Where a servo's lead leaves the case, something has to close the hole, hold the lead and keep it from being bent over a hard edge. The lead is flat, three wires of 1.1 mm side by side. It passes through an end wall 0.85 mm thick, in an opening 4.8 mm wide and 2.4 high. The seam between two case parts crosses this opening 0.6 mm above the lead's middle, so the part can be laid in before the case is closed. Users tug the lead with up to 15 N, and the rooms are dusty. Outside, nothing stands within 4 mm of the wall. Inside, the circuit board's edge lies 0.85 mm from the wall, and the screw posts on either side of the opening leave 6.4 mm between them. Each of 30,000 servos a year takes one.

Since the opening splits at the seam, the grommet need not be squeezed through it. It can have a full flange on both sides of the wall: 6.6 x 3.6 mm outside and a 6.0 x 3.4 mm collar inside. A pull either way then bears on the wall.

TPE is soft enough to seal by squeeze and is injection moulded in one shot. The neck is 0.3 mm larger than the opening each way, so closing the case presses it tight against dust. The slot for the lead is 3.15 x 0.95 mm, 0.15 mm under the three wires, and grips them.

Outside the flange a nose runs on for 1.7 mm and tapers by 7 degrees a side, so the lead's bend starts in something that yields. The whole stands 2.9 mm out from the wall. Whether the grip holds 15 N by itself has to be tested.

The model, in CadQuery:

```python
"""Grommet. Z runs out along the lead from the end wall's face."""

import math
import cadquery as cq

LENGTH = 23
DRAFT = 0.5
UPPER_SEAM = 18.5
BAY_TO = 10.55
LEAD_Z = 6.8
WIRE_D = 1.1
GROMMET_FLANGE = (6.6, 3.6, 1.2)  # across, high, thick
GROMMET_NOSE = (5.0, 2.8, 1.7)
GROMMET_NOSE_TAPER = 7
GROMMET_NOTCH = (4.8, 2.4)  # in the end wall
NECK_SQUEEZE, LEAD_SQUEEZE = 0.3, 0.15  # neck over its notch, slot under the lead
GROMMET_COLLAR = (6.0, 3.4, 0.7)  # inside the wall
GROMMET_R, GROMMET_EDGE_R = 0.6, 0.3
SLOPE = math.tan(math.radians(DRAFT))
GROMMET_Y = LENGTH / 2 - SLOPE * (UPPER_SEAM - LEAD_Z)  # the end wall's face at the lead
GROMMET_GROOVE = GROMMET_Y - BAY_TO
LEAD_SLOT = (3 * WIRE_D - LEAD_SQUEEZE, WIRE_D - LEAD_SQUEEZE)


def level(z):
    return cq.Workplane("XY", origin=(0, 0, z))


def rounded(across, high):
    return cq.Sketch().rect(across, high).vertices().fillet(GROMMET_R)


flange = (
    level(0)
    .placeSketch(rounded(*GROMMET_FLANGE[:2]))
    .extrude(GROMMET_FLANGE[2])
    .faces(">Z")
    .edges()
    .fillet(GROMMET_EDGE_R)
)
nose = (
    level(GROMMET_FLANGE[2])
    .placeSketch(rounded(*GROMMET_NOSE[:2]))
    .extrude(GROMMET_NOSE[2], taper=GROMMET_NOSE_TAPER)
)
neck = (
    level(0)
    .rect(*(size + NECK_SQUEEZE for size in GROMMET_NOTCH))
    .extrude(-GROMMET_GROOVE)
)
collar = (
    level(-GROMMET_GROOVE - GROMMET_COLLAR[2])
    .placeSketch(rounded(*GROMMET_COLLAR[:2]))
    .extrude(GROMMET_COLLAR[2])
)
lead_slot = (
    level(0)
    .slot2D(*LEAD_SLOT)
    .extrude(GROMMET_FLANGE[2] + GROMMET_NOSE[2], both=True)
)

grommet = (
    flange.union(nose)
    .faces(">Z")
    .edges()
    .fillet(GROMMET_EDGE_R)
    .union(neck)
    .union(collar)
    .cut(lead_slot)
)

result = grommet
```
